- Encloses a 300 W wall-mounted resistor cooled only by rising air; 3,000 a year, without large press tools.
- Datum: wall plane, centreline, base's lower edge (z = 0).
- Base: deck 122 mm wide, front face 17 mm off the wall, 1.2 mm thick, free top edge at z = 344; webs behind it, 119.6 mm apart, end at z = 339. Flanges 160 mm wide on the wall.
- M4 threads in the deck at x = ±40, z = 10.
- Hot elements at 240 °C reach x = ±67, z = 337 and 77 mm from the wall.
- A cable enters below, along the deck at x = 0, through a grommet for a 26 x 22 mm notch.
- A warning plate is riveted on the front at z = 52, 3.2 mm rivet.
- No 12.5 mm ball may reach live parts.
- One fitter removes it with a screwdriver.
- Room: 200 x 400 x 110 mm.

Air must pass and a 12.5 mm ball must not, so every vent is a 10 mm square made by one punch. The bottom has 36 inlets and the top 70 outlets, with more in the front and sides. Webs are 3 mm in the front and 2 mm in top and bottom, at least twice the 1 mm sheet.

The cover is one piece of galvanised steel, turret punched and folded to a body of 170 x 327 x 91 mm. Tabs on top and bottom lie inside the sides and have holes for corner rivets, which spare the zinc from welding.

Two 14 mm hooks drop behind the deck's top edge and carry the cover while the fitter drives two screws through slotted lips. The hooks taper, so they centre themselves as they drop. The side and bottom edges keep at least 0.5 mm off the base, so that they don't push the cover out of place. The front stays unpierced round the warning plate.

The model, in build123d:

```python
"""Cover."""

from math import radians, tan
from build123d import *

SIDES = (-1, 1)
M4_CLEAR = 4.5
HEIGHT = 345
BASE_T = 1.2
DECK_H = 17
WIDTH, DEPTH, COVER_H, COVER_T, COVER_R = 170, 93, 327, 1, 1
BEND = COVER_R + COVER_T
TOP = HEIGHT
BOTTOM = TOP - COVER_H
CREASE_W = 155  # length of the top and bottom bends, between the corner reliefs
DECK_GAP = 0.5  # the cover's edges keep clear of the base, so that only hooks and lips place it
RETURN_W, RETURN_TOP, RETURN_BACK = 7, 303, -BASE_T - DECK_GAP  # the sides turn in over the base's flanges
TOP_BACK = -4
BOTTOM_BACK = -8
TAB_H, TAB_GAP = 20, 0.2  # tabs of top and bottom, riveted inside the sides
TAB_X = WIDTH / 2 - COVER_T - TAB_GAP
VENT, VENT_PITCH, VENT_STAGGER = 10, 13, 5
FRONT_COLUMNS, FRONT_ROWS, FRONT_FIRST = 10, 19, TOP - 14
SIDE_ROWS, SIDE_FIRST, SIDE_Y = 20, TOP - 27, -18
GRID_PITCH, GRID_FIRST = 12, 17 - DEPTH
TOP_ROWS = (4, 5, 6, 6, 6, 6, 6, 6, 6, 6, 5, 4)  # holes in each column; the sixth is open to the rear
BOTTOM_ROWS = 3  # air inlets
EAR_X, EAR_CHAMFER, EAR_VENT_X, EAR_ROWS = 63.5, 4, 73.5, (4, 5)
COMB_Y, RELIEF = -12.5, 2.2  # rear edge of the top between its ears; width of the notches
HOOK_L, HOOK_TIP, HOOK_LEAN = 14, 6, 5  # two hooks turned down behind the deck; they lean back, and taper to centre between the webs
HOOK_IN, HOOK_OUT = (TOP_ROWS.count(max(TOP_ROWS)) - 1) / 2 * GRID_PITCH + VENT / 2, EAR_X - RELIEF
HOOK_Y = BASE_T - DECK_H + COVER_R + COVER_T / 2
LIP_X, LIP_W, LIP_H, LIP_SCREW_Z, LIP_SLOT = 40, 14, 13, 10, 5.5  # two slotted lips screwed to the deck
CABLE_W, CABLE_H = 26, 22  # cable entry, open to the deck
RIVET_IN = 10
CORNER_RIVET = dict(d=4.8, head=9.5, rise=1.3, grip=2 * COVER_T + TAB_GAP)
RIVET_PLAY = 0.1
SIGN_Z = 52
SIGN_T = 0.5
SIGN_RIVET = dict(d=3.2, head=6.4, rise=1, grip=COVER_T + SIGN_T)
FRONT_VENTS = [((i - (FRONT_COLUMNS - 1) / 2) * VENT_PITCH, FRONT_FIRST - (i + 1) % 2 * VENT_STAGGER - j * VENT_PITCH)
               for i in range(FRONT_COLUMNS) for j in range(FRONT_ROWS)]
SIDE_VENTS = [(SIDE_Y - i * VENT_PITCH, SIDE_FIRST - i * VENT_STAGGER - j * VENT_PITCH) for i in range(2) for j in range(SIDE_ROWS)]
GRID_X = [(i - (len(TOP_ROWS) - 1) / 2) * GRID_PITCH for i in range(len(TOP_ROWS))]
TOP_VENTS = [(x, GRID_FIRST + j * GRID_PITCH) for x, rows in zip(GRID_X, TOP_ROWS) for j in range(rows)]
TOP_VENTS += [(s * EAR_VENT_X, GRID_FIRST + j * GRID_PITCH) for s in SIDES for j in EAR_ROWS]
BOTTOM_VENTS = [(x, GRID_FIRST + j * GRID_PITCH) for x in GRID_X for j in range(BOTTOM_ROWS)]
RIVETS = [(SIDE_Y, BOTTOM + RIVET_IN), (SIDE_Y, TOP - RIVET_IN)]
LIP_SCREWS = [(s * LIP_X, LIP_SCREW_Z) for s in SIDES]
DECK = Plane.XZ.offset(DECK_H)


def mirrored(half):
    """A line that is symmetric about x = 0, from its right half."""
    return [(-x, y) for x, y in reversed(half)] + list(half)


def folded(middle, thickness, radius):
    """Section of a folded sheet, from the corners of its middle line and its inside radius."""
    with BuildSketch(mode=Mode.PRIVATE) as section:
        for side in (Side.LEFT, Side.RIGHT):
            with BuildLine():
                FilletPolyline(*middle, radius=radius + thickness / 2)
                offset(amount=thickness / 2, side=side)
            make_face()
    return section.sketch


half = COVER_T / 2
side, front, back, tab, lip = WIDTH / 2 - half, half - DEPTH, RETURN_BACK - half, TAB_X - half, -DECK_H - half
with BuildPart() as cover:
    with BuildSketch(Plane.XY.offset(BOTTOM + BEND)):  # front, sides and their returns
        add(folded(mirrored([(side, front), (side, back), (WIDTH / 2 - RETURN_W, back)]), COVER_T, COVER_R))
    extrude(amount=COVER_H - 2 * BEND)
    with Locations((0, TOP_BACK, RETURN_TOP)):
        Box(WIDTH, DEPTH, HEIGHT, align=(Align.CENTER, Align.MIN, Align.MIN), mode=Mode.SUBTRACT)
    for z, inward, rear in ((TOP, -1, TOP_BACK), (BOTTOM, 1, BOTTOM_BACK)):  # top and bottom with their tabs
        middle = z + inward * half
        with BuildSketch(Plane.YZ):
            add(folded([(front, z + inward * TAB_H), (front, middle), (rear, middle)], COVER_T, COVER_R))
        extrude(amount=CREASE_W / 2, both=True)
        with BuildSketch(Plane.XZ.offset(-rear)):
            add(folded(mirrored([(tab, middle), (tab, z + inward * TAB_H)]), COVER_T, COVER_R))
        extrude(amount=DEPTH + rear - BEND)
    with BuildSketch(Plane.XY.offset(TOP)):  # the top's vents and ears, and room for the hooks
        Polygon(*mirrored([(HOOK_IN, COMB_Y), (HOOK_IN, -DECK_H), (EAR_X, -DECK_H),
                           (EAR_X, TOP_BACK - EAR_CHAMFER), (EAR_X + EAR_CHAMFER, TOP_BACK)]), align=None)
        with Locations(*TOP_VENTS):
            Rectangle(VENT, VENT)
    extrude(amount=-COVER_T, mode=Mode.SUBTRACT)
    with BuildSketch(Plane.XY.offset(BOTTOM)):  # the bottom's inlets, and room for the deck, the cable and the lips
        with Locations(*BOTTOM_VENTS):
            Rectangle(VENT, VENT)
        with Locations((0, -DECK_H - DECK_GAP)):
            Rectangle(2 * EAR_X, DECK_H, align=(Align.CENTER, Align.MIN))
        with Locations((0, -DECK_H)):
            Rectangle(CABLE_W, CABLE_H, align=(Align.CENTER, Align.MAX))
            with GridLocations(2 * LIP_X, 0, 2, 1):
                Rectangle(LIP_W + 2 * RELIEF, BEND + COVER_T, align=(Align.CENTER, Align.MAX))
    extrude(amount=COVER_T, mode=Mode.SUBTRACT)
    for s in SIDES:  # the lips
        with BuildSketch(Plane.YZ.offset(s * LIP_X)):
            add(folded([(lip - 2 * BEND, BOTTOM + half), (lip, BOTTOM + half), (lip, BOTTOM - LIP_H)], COVER_T, COVER_R))
        extrude(amount=LIP_W / 2, both=True)
    with BuildSketch(Plane.XZ):  # through the front and the lips
        with Locations(*FRONT_VENTS):
            Rectangle(VENT, VENT)
        with Locations((0, SIGN_Z)):
            Circle((SIGN_RIVET["d"] + RIVET_PLAY) / 2)
        with Locations(*LIP_SCREWS):
            SlotOverall(LIP_SLOT, M4_CLEAR, rotation=90)
    extrude(amount=DEPTH, mode=Mode.SUBTRACT)
    with BuildSketch(Plane.YZ):  # through both sides and the tabs; the right side repeats the left
        with Locations(*SIDE_VENTS):
            Rectangle(VENT, VENT)
        with Locations(*RIVETS):
            Circle((CORNER_RIVET["d"] + RIVET_PLAY) / 2)
    extrude(amount=WIDTH / 2, both=True, mode=Mode.SUBTRACT)
    tip = TOP - half - HOOK_L
    for s in SIDES:  # the hooks
        with BuildSketch(Plane.YZ.offset(s * (HOOK_IN + HOOK_OUT) / 2)):
            add(folded([(-DECK_H, TOP - half), (HOOK_Y, TOP - half), (HOOK_Y + HOOK_L * tan(radians(HOOK_LEAN)), tip)], COVER_T, COVER_R))
        extrude(amount=(HOOK_OUT - HOOK_IN) / 2, both=True)
        with BuildSketch(DECK):
            Polygon((s * HOOK_OUT, TOP - BEND), (s * (HOOK_IN + HOOK_TIP), tip - 0.1), (s * HOOK_OUT, tip - 0.1), align=None)
        extrude(amount=DECK_H, dir=(0, 1, 0), mode=Mode.SUBTRACT)

result = cover.part
```
